A tracked seabed crawler has two swinging arms on each side, mirror images, which droop toward each other. This piece is the stop face on an arm. It meets its twin on the other arm before the tracks touch.

- Datum: the arm's pivot axis, 260 mm from the other arm's and level with it. When both arms droop alike, the stop face at contact is vertical, 130 mm from the pivot toward the other arm, with its middle 115 mm below it.
- The arms can also droop unevenly. The faces then meet stepped in height, by up to 54 mm, and up to 3° out of parallel: one arm hangs at its limit, 25° down, and the other at 1°.
- Behind it stand two structural steel plates, 10 mm thick, centred 62 mm either side of the arm's middle. Their end edges are 60 mm tall and can be cut back to suit.
- The arm's cylinder can press the faces together with 190 kN.
- The arms have some side play, so the two faces may meet slightly offset.
- Sand and salt water.
- Eight a year.

The stop has to pass 190 kN from one pair of plates to the other, even when the arms stand a little to one side. Bare 10 mm plate edges would then meet on only part of their width, so a flat bar across both makes a broad target.

I saw it from 70 × 15 mm S355 flat, 145 mm long, and weld it to the plates. It stands 5 mm proud of their edges above and below, and 5.5 mm beyond their outer faces, which leaves a ledge for fillet welds all round.

When both arms droop alike, the opposite bar is backed by plates in the same places, so the force runs nearly straight through: 190 kN / (2 × 10 × 60 mm²) = 158 MPa in the plate ends. The bar need not carry it in bending. It has no holes and no machined face; the stock's flat side is good enough for a stop. It is painted with the arm.

As drawn, the stop is too weak for arms that droop unevenly, because the plate ends are too low. At a step of 54 mm the bars share only 16 mm of their height and stand 3° out of parallel. The lower bar then presses with its upper edge, 35 mm off its plates' middle: 158 MPa × (1 + 6 × 35 / 60) = 711 MPa, where S355 yields at 355. Before it is made, the plate ends must become 100 mm tall, about the same middle. The same sum then gives 190 kN / (2 × 10 × 100 mm²) × (1 + 6 × 35 / 100) = 295 MPa. The bar stays 70 mm tall, since a taller one would carry its edge, and the force, further out. Its welds above and below then lie on the plates' end edges.

The part in CadQuery (millimetres):

```python
"""Heel bar. The origin is the middle of one sawn end, not the arm's pivot: z runs along the bar, across the arm, and y along its height.
The stop face is at x = -7.5, so the pivot axis lies at x = 122.5."""

import cadquery as cq

w, h = 15, 70
length = 145

# A sawn length along z
result = cq.Workplane("XY").rect(w, h).extrude(length)
```
